Both hanger pins of a log grapple's bracket must stay fixed in the bracket, so that they wear only in their greased bushes. At each pin end we need a part on the outside of the bracket plate that holds the pin against turning and sliding. From the plate's outer face the 29.75 mm pin sticks out 50 mm, and has a 10.5 mm cross hole at 35 mm. Friction tries to turn the pin with about 22 N m, and a snagged log pushes it endways with 1.5 kN. A dealer must be able to take the pin out with two spanners, after years of rain. Quantity: 800 a year.

A sleeve welded to the plate, with a bolt through sleeve and pin, stops both motions at once. 22 N m on a 30 mm pin is only 0.7 kN at each side of the bolt, so an M10 is ample and the rest is about robustness.

I make it 50 mm long, level with the pin's end, so the pin is covered and its end can't snag; only the bolt's head and nut end still stand out from the sleeve. It is bored to 30 mm and parted from S355 tube, 50 mm outside and 25 inside, which leaves metal to bore. The 10 mm wall leaves room for a fillet round its foot and supports the bolt well.

The 10.5 mm cross hole is 35 mm from the plate, clear of the weld. It is drilled after welding, in a jig with the pin's hole spacing, because weld shrinkage would otherwise put the holes out of line. Chamfers of 1 mm lead the pin in.

Rain gets into the 0.25 mm of play round the pin, and bare steel would rust fast there, so that two spanners would no longer free it. Pin, bores and bolt must therefore be coated with anti-seize paste at assembly, and again whenever the pin has been out.

CAD program (OpenSCAD, mm):

```openscad
// Collar. Welded to the bracket plate, whose outer face is z = 0; the cross bolt through it keeps the pin from turning or sliding.

$fn = 96;

PIN_D = 30;
LEAD_IN = 1;
COLLAR_D = 50;
COLLAR_LENGTH = 50;
CROSS_BOLT_AT = 35;
CROSS_HOLE_D = 10.5;


// Half section of the sleeve, with a lead-in on both rims at each end.
module collar_profile() {
    polygon([
        [PIN_D / 2 + LEAD_IN, 0],
        [COLLAR_D / 2 - LEAD_IN, 0],
        [COLLAR_D / 2, LEAD_IN],
        [COLLAR_D / 2, COLLAR_LENGTH - LEAD_IN],
        [COLLAR_D / 2 - LEAD_IN, COLLAR_LENGTH],
        [PIN_D / 2 + LEAD_IN, COLLAR_LENGTH],
        [PIN_D / 2, COLLAR_LENGTH - LEAD_IN],
        [PIN_D / 2, LEAD_IN]
    ]);
}


module collar() {
    difference() {
        rotate_extrude() collar_profile();
        translate([0, 0, CROSS_BOLT_AT])
            rotate([90, 0, 0])
                cylinder(d = CROSS_HOLE_D, h = 2 * COLLAR_D, center = true);
    }
}


collar();
```
